The battery door of a pocket recorder first slides 1.5 mm toward the back of the case and then swings open 90 degrees. One pin serves as its rail and its hinge.

Heights are from the case's outer back face:
- A boss in the plastic rear cabinet holds the pin. Its 1.48 mm bore runs from the back face to 4.0 mm.
- The door's barrel has a 1.65 mm bore. With the door shut it reaches from 5.5 to 12.3 mm; above that is a 2.3 mm counterbore, open to 14.2 mm.

Requirements:
- The door can't come off the pin's free end.
- The pin can't work out of the boss, and doesn't show above the back face.
- The cells' spring pushes the door sideways with 6 N; assume that all of it reaches the pin at the barrel's far end.
- It is fitted from the free end, in one push. 200,000 are needed a year.

Only the boss holds this pin, so it is a cantilever. The worst push is 6 N at 8.3 mm from the boss: 50 N mm on a 1.5 mm round, or 150 MPa. Even annealed 304 stainless wire bears about 205 MPa before it yields, and it doesn't rust beside the cells.

A shank of 1.5 mm gives the door 0.15 mm of running play and the boss 0.02 mm of interference. The end in the boss is also knurled, since a plain pin, held by that 0.02 mm alone, could creep out of plastic. The diamond knurl runs from 0.3 to 3.3 mm above the tip, 1.55 mm across the crests and 1.45 mm in the grooves. Its crests bite 0.035 mm into the wall of the boss's bore, and pass the barrel's 1.65 mm bore with 0.1 mm to spare. Even if the grooves took the whole 50 N mm, they would see only 167 MPa. The end sits 3.5 mm deep and stops 0.5 mm short of the back face. A 0.3 mm point leads it in.

The head is 2.1 mm across and 0.5 mm high, and drops into the door's counterbore. The shank is 11.9 mm long, so the shut door has 0.1 mm of play under the head and can slide the other way.

Heading from wire makes shank, point and head without cutting. The knurl is then rolled on.

CAD program (FreeCAD, mm):

```python
"""Door pin. z = 0 is its tip, 0.5 mm above the case's back face; BARREL_TOP is measured from that face."""

import FreeCAD as App
import Part
from FreeCAD import Vector

PIN_D = 1.5
BARREL_TOP = 12.3
KNURL_D, KNURL_ROOT, KNURL_Z = 1.55, 1.45, (0.3, 3.3)  # across the crests, in the grooves, and its ends


def pin_profile(length, *head, d=PIN_D):
    """Pointed at z = 0."""
    return [(0, 0), (d / 2 - 0.15, 0), (d / 2, 0.3), (d / 2, length), *((r, length + z) for r, z in head)]


def knurl():
    """The crests of the diamond knurl that grips the boss: nine staggered rows of eight."""
    outline = [(0, -0.25), (0.18, 0), (0, 0.25), (-0.18, 0), (0, -0.25)]
    diamond = Part.Face(Part.makePolygon([Vector(0.6, y, z) for y, z in outline])).extrude(Vector(0.3, 0, 0))
    # Half a turn keeps the cylinder's seam off the crest
    envelope = Part.makeCylinder(KNURL_D / 2, 1, Vector(0, 0, -0.5)).rotated(Vector(0, 0, 0), Vector(0, 0, 1), 180)
    crest = diamond.common(envelope).Solids[0]
    return [
        crest.rotated(Vector(0, 0, 0), Vector(0, 0, 1), 45 * (j + k / 2 + 0.25)).translated(Vector(0, 0, 0.6 + 0.3 * k))
        for k in range(9)
        for j in range(8)
    ]


DOOR_PIN_PROFILE = pin_profile(BARREL_TOP - 0.4, (1.05, 0), (1.05, 0.5), (0, 0.5))
# The shank's lower corner gives way to the knurl's grooves
DOOR_PIN_PROFILE[2:3] = [(KNURL_ROOT / 2, KNURL_Z[0]), (KNURL_ROOT / 2, KNURL_Z[1]), (PIN_D / 2, KNURL_Z[1])]

points = [Vector(r, 0, z) for r, z in DOOR_PIN_PROFILE]
pin = Part.Face(Part.makePolygon(points + points[:1])).revolve(Vector(0, 0, 0), Vector(0, 0, 1), 360)

result = pin.multiFuse(knurl())
Part.show(result)
```
